- A blue cap that closes the screw hole in a toy dog's front leg and looks like a joint cover. One design for left and right.
- Datum: the seat on the leg, centred on the screw hole; outward is positive.
- Leg: 35 mm wide at the hole and about 29 mm wide 20 mm further down. Its pocket will be cut to the cap's outline, 1.6 mm deep at the hole and running out to about nothing 13 mm above and beside it and 28 mm further down. The cap should lead the eye down the leg.
- Two slots in the leg, on a line square to that downward direction. Each is 4.2 mm wide and spans radii 6.6 to 8.4 mm at its inner end, where a square ledge faces inward 4.6 mm below the seat.
- A white disc, 19 mm across and 1.3 mm thick, with a slot of 11.1 × 2.9 mm along that same line, is cemented into the cap's face.
- Pushed on once, without tools. A child of three must not get it off.
- Scatter between seat and ledge, leg and cap together: up to 0.24 mm.
- 400,000 a year.

A part that is pushed on once and never comes off calls for snap arms with square catches. I mould them in one piece with the cap, in blue ABS.

Each arm is 3.5 mm wide and about 1 mm thick. Its barb stands 0.45 mm past the slot's edge and catches at 4.85 mm. That leaves 0.25 mm to the ledge, just over the scatter, so every cap seats. Bending by 0.45 mm strains the root by 1.5 × 1 × 0.45/4.85² = 2.9 %. That is high for ABS, but it happens once.

The arms alone do not keep a child of three from getting the cap off. The tail's end stands proud of the leg, and the cap tips about its far rim, so the room at the barbs lets that end rise by 0.25 × 41.5/13.5 = 0.8 mm, and a pull there reaches the arms 3.1 times over. Each barb is loaded 0.8 mm off its arm's middle, so at 40 MPa an arm yields at 40/(6 × 0.8/3.5 + 1/3.5) = 24 N: 48 N for both, but only 16 N at the tail's end, where toys are tested with up to 90 N. The round's rim stands proud too, and even a straight pull on it needs no more than the 48 N. So I also weld the cap to the leg, which is ABS too, with solvent cement under the whole tail, from 14 to 28 mm from the centre, and in a ring under the round, from 10 to 12 mm, clear of the slots. The cement goes on just before the cap, which is then pressed down by hand until it grips, because the room at the barbs would let it stand off its seat. The tail's joint has 87 mm² and a section modulus of 179 mm³, the ring 138 mm² and 703 mm³. So 90 N at the tail's end pulls with at most 90/87 + 90 × 7.7/179 = 4.9 MPa, and 90 N at the round's rim with 90/138 + 90 × 13.5/703 = 2.4 MPa, which welded ABS bears.

The cap is 27 mm round and 2.4 mm thick, with a tapered tail that reaches 28 mm from the centre down the leg. Its shape is the same on both sides of the tail's line, so it fits left and right.

A recess 1.2 mm deep takes the disc, and a bar of 11 × 2.8 mm rises through the disc's slot and clocks it. Under the disc two windows let the mould form the barbs without slides, and the disc then hides them.

The model, in CadQuery:

```python
"""Shoulder cap."""

import math
import cadquery as cq

GAP = 0.1  # between shells that are cemented or nested
DRAFT = 0.7  # degrees
CAP_R, CAP_T, CAP_TAIL = 13.5, 2.4, (28, 4.5, 2.2)
DISC_D, DISC_T, DISC_SEAT, BAR = 19, 1.3, 1.2, (11, 2.8)
SNAP_R, SNAP_W, SNAP_L, SNAP_BARB = 8.4, 3.5, 4.6, 0.45  # the caps' two snap arms
SNAP_ROOM = 0.25  # between a barb and the leg's ledge when the cap is seated


def sin(a):
    return math.sin(math.radians(a))


def snap_pair(outline, width, root, tip=-7):
    """An outline in YZ on both sides of the cap, as wide as given at the tip and drafted toward the root."""
    u, v = width / 2, width / 2 + (root - tip) * sin(DRAFT)
    sides = cq.Workplane("XZ").polyline([(-u, tip), (u, tip), (v, root), (-v, root)]).close().extrude(12, both=True)
    return cq.Workplane("YZ").polyline(outline).close().extrude(3, both=True).intersect(sides).mirror("XZ", union=True)


BARB_Z = -SNAP_L - SNAP_ROOM  # the barbs' catching faces, from the cap's back


def snap_windows(top=DISC_SEAT + 0.1):
    """Under the disc; through them the mould forms the barbs."""
    wall = [(SNAP_R - 0.22, top), (SNAP_R - 0.1, BARB_Z), (SNAP_R + SNAP_BARB + 0.1, BARB_Z), (SNAP_R + SNAP_BARB + 0.3, top)]
    return snap_pair(wall, SNAP_W + 0.2, top)


# a shoulder cap has a tail that points down the leg, here along X
long, root, tip = CAP_TAIL
tail = cq.Workplane("XY").polyline([(10, -root), (long, -tip), (long, tip), (10, root)]).close().extrude(CAP_T)

# its back is cemented to the leg: the whole tail, and a ring from 10 to 12 from the centre
cap = (
    cq.Workplane("XY")
    .circle(CAP_R)
    .extrude(CAP_T)
    .union(tail)
    .edges("|Z")
    .edges(cq.selectors.BoxSelector((10, -root - 1, -1), (CAP_R + 1, root + 1, CAP_T + 1)))
    .fillet(3)
    .edges("|Z")
    .edges(">X")
    .fillet(1.5)
    .faces(">Z")
    .edges()
    .fillet(1.1)
)
cap = cap.cut(cq.Workplane("XY", origin=(0, 0, DISC_SEAT)).circle((DISC_D + GAP) / 2).extrude(CAP_T - DISC_SEAT))

bar = (
    cq.Workplane("XY", origin=(0, 0, DISC_SEAT))
    .slot2D(*BAR, angle=90)
    .extrude(DISC_T + 0.7)
    .faces(">Z")
    .edges()
    .fillet(0.6)
)

arm = [
    (SNAP_R - 1.3, 0.1),
    (SNAP_R - 0.95, BARB_Z - 1.65),
    (SNAP_R - 0.4, BARB_Z - 1.65),
    (SNAP_R + SNAP_BARB, BARB_Z - 0.5),
    (SNAP_R + SNAP_BARB, 0.1),
]

result = cap.union(bar).union(snap_pair(arm, SNAP_W, 1)).cut(snap_windows())
```
